Design the fairing that joins an electric aeroplane's nose to its motor. Distances run forward along the motor's axis from the centre of the nose stub's rim.
- Stub: 60 mm outside. Its rim is tilted 8° from square to the axis: the top lies 4.2 mm aft of the centre, and the bottom as far forward.
- Structural tube: 55 mm outside, ending at 50.5 mm. It carries the motor, so the fairing bears only air loads.
- Fixing: four M3 threads inside the tube, at 46 mm, spaced 90° apart and starting 45° from the horizontal. They are in the motor's bulkhead, and the fairing's screws are all that holds it in the tube.
- Motor: a spinning can of 54 mm diameter from 64 to 100 mm, on rubber mounts that let it shift about 1 mm. Cooling air enters its front face beyond 100 mm and must get out again.
- Outdoors from -30 °C, in rain and sun; visible, so it should match a white airframe.
- 1,000 a year.

Air loads alone allow a thin plastic shell, and 1,000 a year pays for a mould. PC-ABS stays tough in the cold and takes paint.

The outside is a plain 60 mm cylinder that carries on the stub's line. Its rear end is cut at the same 8°, with a 0.5 mm gap. The front ends at 90 mm, short of the motor's air inlets. Inside, the bore is narrowest 2 mm ahead of the tube's end, at 55.2 mm, and widens both ways from there, so a slide can be drawn from each end. At the mouth it is 57 mm, and it clears the spinning can by at least 1.2 mm.

Four 3.4 mm holes are drilled in a jig after moulding, each in a shallow 6.4 mm flat for the screw head. The screws pass through the tube and hold the motor too: if the fairing is taken off, they must go back in before the motor runs. An oval vent of 9 × 22 mm underneath, 61 mm along, lets the cooling air out behind the can.

CAD program (FreeCAD, mm):

```python
"""Nacelle. z runs forward along the motor's axis from the centre of the stub's rim, and y points up."""

import math
import FreeCAD as App
import Part
from FreeCAD import Vector

BOND = 0.1
FINE_DRAFT = 0.6
DOWNTHRUST = 8
NACELLE_D, NACELLE_LENGTH, NACELLE_MOUTH = 60, 90, 57
BOOM_D = 55
BOOM_FRONT = 50.5
VENT_S = 61
NACELLE_SCREW_S = 46
NACELLE_SCREWS, NACELLE_SEAT = (45, 135, 225, 315), NACELLE_D / 2 - 0.3


def sin(angle):
    return math.sin(math.radians(angle))


def cos(angle):
    return math.cos(math.radians(angle))


def tan(angle):
    return math.tan(math.radians(angle))


def rod(d, z0, z1, x=0, y=0):
    return Part.makeCylinder(d / 2, z1 - z0, Vector(x, y, z0))


def cone(r0, z0, r1, z1):
    return Part.makeCone(r0, r1, z1 - z0, Vector(0, 0, z0))


NACELLE_RIM = App.Placement(Vector(0, 0, 0.5), App.Rotation(Vector(0, 0, 1), Vector(0, sin(DOWNTHRUST), cos(DOWNTHRUST))))


def radial(angle, s):
    """On the thrust line at s, with z pointing outward at that angle."""
    turn = App.Placement(Vector(0, 0, 0), App.Rotation(Vector(0, 0, 1), angle))
    return turn * App.Placement(Vector(0, 0, s), App.Rotation(Vector(0, 1, 0), 90))


def nacelle_bores():
    """They meet 2 ahead of the tube's end; one widens aft and one forward."""
    seat, waist = BOOM_D / 2 + BOND, BOOM_FRONT + 2
    (r0, s0), (r1, s1) = [(NACELLE_MOUTH / 2 + (s - NACELLE_LENGTH) * tan(FINE_DRAFT), s) for s in (waist + 3, NACELLE_LENGTH + 1)]
    aft = cone(seat + (waist + 10) * tan(FINE_DRAFT), -10, seat, waist)
    forward = cone(seat, waist, r0, s0).fuse(cone(r0, s0, r1, s1))
    return aft, forward


def nacelle_moulding():
    nacelle = rod(NACELLE_D, -10, NACELLE_LENGTH - 0.6)
    nacelle = nacelle.fuse(cone(NACELLE_D / 2, NACELLE_LENGTH - 0.6, NACELLE_D / 2 - 0.6, NACELLE_LENGTH))
    for bore in nacelle_bores():
        nacelle = nacelle.cut(bore)
    below_rim = Part.makeBox(80, 80, 20, Vector(-40, -40, -20))
    nacelle = nacelle.cut(below_rim.transformed(NACELLE_RIM.toMatrix()))
    for angle in NACELLE_SCREWS:
        nacelle = nacelle.cut(rod(6.4, NACELLE_SEAT, 40).transformed(radial(angle, NACELLE_SCREW_S).toMatrix()))
    ellipse = Part.Ellipse(Vector(0, 11, 20), Vector(-4.5, 0, 20), Vector(0, 0, 20))  # cooling air leaves here
    vent = Part.Face(Part.Wire(ellipse.toShape())).extrude(Vector(0, 0, 15))
    return nacelle.cut(vent.transformed(radial(-90, VENT_S).toMatrix()))


nacelle = nacelle_moulding()
for angle in NACELLE_SCREWS:
    nacelle = nacelle.cut(rod(3.4, 20, 40).transformed(radial(angle, NACELLE_SCREW_S).toMatrix()))

result = nacelle
Part.show(result)
```
